At the back of an actuator, a cable fitting takes the thrust of a piezo stack. This piece clamps the fitting in its post and lets it out for repair.
- The post's hole is 7 mm deep from its rear face, with an M10 × 0.5 thread over the first 6.2 mm. The fitting's flange, Ø9.4 × 2, sits on the bottom.
- Behind the flange the fitting is Ø7.7 and passes out through this piece.
- Clamp with about 1,000 N, against 210 N of thrust. All the force must go into the flange.
- The piece must come off over a Ø6.4 cable connector.
- It is tightened from behind, with the cable in place.
- A thimble turns 7 mm from the hole's axis, so stay inside that radius. It is fitted after this piece, and comes off before it for repair.
- Indoor air, wiped with alcohol; 500 a year.

A cable runs through the middle, so the clamp is a threaded ring and not a solid plug. Its 7.8 mm bore fits round the 7.7 mm fitting and passes the 6.4 mm connector.

The nose is 5.2 mm long. The flange leaves 5.0 mm of hole, so the head stays 0.2 mm off the post and the whole clamp force lands on the flange. About 4 mm of thread, eight pitches, carries it.

The clamp force runs from the thread to the nose, whose end face is the smallest section on its way, 9.3 mm outside and 7.8 mm inside. That is 20 mm², or 50 MPa at 1,000 N. The thread relief is as thin, but it lies behind the thread and carries only the tightening torque: about 1.6 N m at a friction of 0.15, or 20 MPa in shear. Free-cutting steel is strong enough for both. It turns quickly, and nickel plating protects it.

The head is 11 mm across, 1.5 mm inside the allowed radius. Two flats 10 mm apart take an open spanner, which fits on from the side past the cable.

The model, in CadQuery:

```python
"""Rear plug. x runs rearward from its nose, so the post's rear face is at x = 5.

body_len, abutment_x and plug_x are measured from the actuator's front face.
"""

import cadquery as cq

body_len = 32
plug_thread = 10
relief_w, relief_depth = 1.1, 0.35
edge = 0.2  # broken edges
post_depth = 7
flange_t = 2
plug_bore = 7.8
plug_gap = 0.2
plug_head_d, plug_head_len = 11, 1.3
plug_flats = 10
abutment_x = body_len - post_depth
plug_x = abutment_x + flange_t
plug_reach = body_len + plug_gap - plug_x
plug_len = plug_reach + plug_head_len
plug_outline = [
    (0, plug_thread - 2 * relief_depth), (relief_depth, plug_thread), (plug_reach, plug_thread), (plug_reach, plug_head_d - 2 * edge),
    (plug_reach + edge, plug_head_d), (plug_len - edge, plug_head_d), (plug_len, plug_head_d - 2 * edge)]


def turn(outline):
    """Revolves an outline about the x axis."""
    points = [(outline[0][0], 0), *[(x, d / 2) for x, d in outline], (outline[-1][0], 0)]
    return cq.Workplane("XY").polyline(points).close().revolve(360, (0, 0, 0), (1, 0, 0))


def groove(x, width, d):
    """An outside groove from x on, down to diameter d."""
    return cq.Workplane("YZ", origin=(x, 0, 0)).circle(d).circle(d / 2).extrude(width)


bore = cq.Workplane("YZ").circle(plug_bore / 2).extrude(plug_len)
flats = (
    cq.Workplane("YZ", origin=(plug_reach, 0, 0))
    .rarray(plug_head_d, 1, 2, 1)
    .rect(plug_head_d - plug_flats, plug_head_d)
    .extrude(plug_head_len)
)

plug = (
    turn(plug_outline)
    .cut(groove(plug_reach - relief_w, relief_w, plug_thread - 2 * relief_depth))
    .cut(bore)
    .cut(flats)
)

result = plug
```
